The screw-on container of a carbide lamp takes 45 g of carbide, about 40 mL, and needs at least 100 mL in all for the swelling lime. With the underside of its floor's centre as datum, an 11 mm tube passes up through the floor and pulls on it by an 18 mm flange, 1.5 mm thick, below; the lid's rubber ring, 50 mm bore and 2 mm thick, has its lower face 46.5 mm up and wants a squeeze of 10 to 25% from the rim, inside a collar of 59 mm bore that reaches down to 44 mm; and a 52 mm plate must pass the mouth. The pull is about 200 N, the leak test is 0.1 bar, wet hands unscrew it, it should stand on a table, and 50,000 are made yearly.

A deep cup in this quantity is drawn: 0.5 mm C272, two draws with an anneal between. Grooves, knurl and rim are rolled afterwards, since they would lock the cup on a punch.

The body is 56 mm across and holds about 113 mL with the tube in place. The floor's middle is raised 6 mm on a cone. The cone carries the tube's pull better than a flat disc would, and it keeps the flange 4.5 mm off the table.

The rim stands 46.9 mm above the datum, so it sinks 0.4 mm into the ring, a 20% squeeze. It is rolled inward to make a flat land in place of a raw edge, and leaves a 52.6 mm mouth for the plate. A band of 57.6 mm below it enters the collar with 0.7 mm a side.

Two grooves stiffen the wall, and a 3 mm knurled band gives wet fingers a grip. The 70% copper of C260, the common drawing brass, is too high for acetylene: the usual limit is 65%, and above it explosive copper acetylide can form on the wall. So the sheet is C272, with 62 to 65% copper, which also draws well. The lid and the plate meet the same gas, and the same limit is asked of their designers.

CAD program (CadQuery, mm):

```python
"""Pot, upright. z = 0 is the table it stands on, 6 mm below the underside of the floor's centre."""

import math

import cadquery as cq

T = 0.5  # brass sheet, C272: no more than 65% copper, for acetylene
GAP = 0.2  # on the diameter of a soldered seat
POT_R, BAND_R, BAND_Z, RIM_Z, FLOOR_Z = 28, 28.8, 45, 52.9, 6
GROOVES_Z, GROOVE_WIDTH, GROOVE_DEPTH = (22, 30.5), 3, 1.1
KNURL_Z, KNURL_WIDTH, KNURL_TEETH = 17, 3, 150  # straight teeth
DIST_D = 11
POT_FOOT = [((DIST_D + GAP) / 2, FLOOR_Z), (9.8, FLOOR_Z, 2), (21.5, 0, 5), (POT_R, 0, 5)]  # a conical floor carries the pull
POT_BAND = [(POT_R, BAND_Z - 0.6, 0.6), (BAND_R, BAND_Z + 0.4, 1.1)]


def line(corners, t=0):
    """Points of the straights through (x, y), rounded at the corners, moved t to the left.

    Each corner gives the start, the middle and the end of its arc.
    """
    points = [cq.Vector(*c[:2]) for c in corners]
    lefts = [cq.Vector(0, 0, 1).cross((q - p).normalized()) for p, q in zip(points, points[1:])]
    path = [points[0] + lefts[0] * t]
    for corner, p, u, v in zip(corners[1:-1], points[1:-1], lefts, lefts[1:]):
        r = math.copysign(corner[2], u.cross(v).z)
        centre = p + (u + v) * (r / (1 + u.dot(v)))
        path += [centre + n * (t - r) for n in (u, (u + v).normalized(), v)]
    path.append(points[-1] + lefts[-1] * t)
    return [(p.x, p.y) for p in path]


def band(corners, t):
    """The section of sheet, t thick, that lies left of a line."""
    outer, inner = line(corners), line(corners, t)[::-1]
    section = cq.Workplane("XZ").moveTo(*outer[0])
    for side in (outer, inner):
        for i in range(1, len(side) - 1, 3):
            section = section.lineTo(*side[i]).threePointArc(side[i + 1], side[i + 2])
        section = section.lineTo(*side[-1])
        if side is outer:
            section = section.lineTo(*inner[0])
    return section.close()


grooves = [corner for z in GROOVES_Z for corner in (
    (POT_R, z - GROOVE_WIDTH / 2, 1), (POT_R - GROOVE_DEPTH, z, 1), (POT_R, z + GROOVE_WIDTH / 2, 1))]
pot = band([*POT_FOOT, *grooves, *POT_BAND, (BAND_R, RIM_Z, 1.2), (26.3, RIM_Z)], T).revolve(360, (0, 0), (0, 1))  # rim rolled in

teeth = []
for k in range(2 * KNURL_TEETH):
    r, a = POT_R + (0.25 if k % 2 else -0.05), math.pi * k / KNURL_TEETH
    teeth.append((r * math.cos(a), r * math.sin(a)))
knurl = (
    cq.Workplane("XY", origin=(0, 0, KNURL_Z))
    .circle(POT_R - T / 2)
    .polyline(teeth)
    .close()
    .extrude(KNURL_WIDTH)
)

result = pot.union(knurl)
```
